The moving table of a dispensing machine needs a top that takes exchangeable fixtures. 400 a year, two in each machine.

Below it is a saddle with two upright walls, 12 mm thick and 126 mm apart inside. Their tops have four M5 threads, 12 mm deep, on a rectangle 138 mm across by 90 mm front to back. The fixture's centre must stand 18 mm forward of that rectangle's centre.

Our standard fixture is 204 by 190 mm. It is held by four M5 screws on a 100 mm square and located by two 6 mm dowels, 136 mm apart front to back on its centre line. Customers will bring fixtures of their own, so give them a choice of fixing points.

Payload is 15 kg, moving at 800 mm/s. The fixture's base lies flat on the plate, so nothing may stand proud but the dowels.

Fixtures need a flat face, repeatable location and plenty of threads. The plate is 180 by 170 mm in 8 mm 6061 tooling plate, which comes flat enough to use without facing. The standard fixture overhangs it all round.

Twenty-five M5 threads on a 25 mm grid cover a 100 mm square. The corner threads take the standard fixture and the others are free for customers. Two reamed holes, 136 mm apart, hold pressed 6 mm dowels.

Four countersunk M5 screws fix the plate to the saddle and end flush. Their pattern lies 18 mm behind the plate's centre, which brings the fixture forward as asked.

Across the 138 mm between the screws, 150 N in the middle bends the plate by about 0.02 mm. The outline is laser-cut; the holes are drilled, tapped and reamed in a jig, so that the dowels agree from plate to plate.

The part in build123d (millimetres):

```python
"""Table plate."""

from collections import namedtuple
from build123d import *

Z = Vector(0, 0, 1)
BOTH = (-1, 1)
CUT = Mode.SUBTRACT
PITCH = {3: 0.5, 4: 0.7, 5: 0.8, 6: 1, 8: 1.25}
TAP_DRILL = {3: 2.5, 4: 3.3, 5: 4.2, 6: 5, 8: 6.8}
CLEARANCE = {3: 3.4, 4: 4.5, 5: 5.5, 6: 6.6, 8: 9}
SUNK_HEAD = {3: (6.72, 1.86, 2), 4: (8.96, 2.48, 2.5), 5: (11.2, 3.1, 3)}  # ISO 10642
PRESS = 0.02
Rail = namedtuple("Rail", "width height waist pitch top gap block_w block_l steel_l holes thread offset spread")
RAIL_15 = Rail(15, 10, 12.6, 40, 16, 4, 32, 42.1, 26.7, (20, 25), 4, 30, 40)  # MGN15C
Stepper = namedtuple("Stepper", "length torque running")  # N mm, at rest and at 700 rpm on 48 V
PLAIN_MOTOR = Stepper(76, 1900, 1330)
Drive = namedtuple("Drive", "length travel middle pose anchor idler pulley teeth rail rail_l home stepper")
Y_DRIVE = Drive(534, 310, -35, -190, 13, -237, 228, 24, RAIL_15, 454, -1, PLAIN_MOTOR)
SADDLE_W, RISER_T, RISER_SCREW = 150, 12, 45
TABLE = (180, 170)
TABLE_T = 8
TABLE_GRID = 25
FIXTURE_Y = -208
FIXTURE_DOWEL_Y = 68


def grid(a, b):
    """The corners of a hole pattern a x b."""
    return sorted({(i * a / 2, j * b / 2) for i in BOTH for j in BOTH})


def facing(at, way, x=None):
    """A place at a point, with its z along a direction."""
    return Plane(origin=at, x_dir=x, z_dir=way).location


def boss(points, way, d, length, mode=Mode.ADD):
    with Locations(*[facing(p, way) for p in points]):
        Cylinder(d / 2, length, align=(Align.CENTER, Align.CENTER, Align.MIN), mode=mode)


def drilled(points, way, d, depth):
    boss(points, way, d, depth, CUT)


def tapped(points, way, m, depth, through=False):
    """Threaded holes; a blind one is drilled three pitches deeper."""
    drilled(points, way, m, depth)
    if not through:
        drilled(points, way, TAP_DRILL[m], depth + 3 * PITCH[m])


def countersunk(points, way, m, depth):
    drilled(points, way, CLEARANCE[m], depth)
    with Locations(*[facing(p, way) for p in points]):
        Cone(SUNK_HEAD[m][0] / 2, m / 2, SUNK_HEAD[m][1], align=(Align.CENTER, Align.CENTER, Align.MIN), mode=CUT)


def pad(plane, points, size, r, amount, mode=Mode.ADD):
    """Rectangles with round corners, extruded from a plane; with CUT they are pockets and windows."""
    with BuildSketch(plane) as outline:
        with Locations(*points):
            if 2 * r >= min(size):
                SlotOverall(max(size), min(size), rotation=90 * (size[1] > size[0]))
            else:
                RectangleRounded(*size, r)
    extrude(outline.sketch, amount, dir=plane.z_dir, mode=mode)


def level(points, z):
    return [(x, y, z) for x, y in points]


RISER_SCREWS = grid(2 * RISER_SCREW, SADDLE_W - RISER_T)
TABLE_SCREWS = [(y, x + Y_DRIVE.pose - FIXTURE_Y) for x, y in RISER_SCREWS]
FIXTURE_DOWELS = grid(0, 2 * FIXTURE_DOWEL_Y)

with BuildPart() as table:
    pad(Plane.XY, [(0, 0)], TABLE, 4, TABLE_T)
    countersunk(level(TABLE_SCREWS, TABLE_T), -Z, 5, TABLE_T)
    tapped([(i * TABLE_GRID, j * TABLE_GRID, 0) for i in range(-2, 3) for j in range(-2, 3)], Z, 5, TABLE_T, through=True)
    drilled(level(FIXTURE_DOWELS, 0), Z, 6 - PRESS, TABLE_T)

result = table.part
```
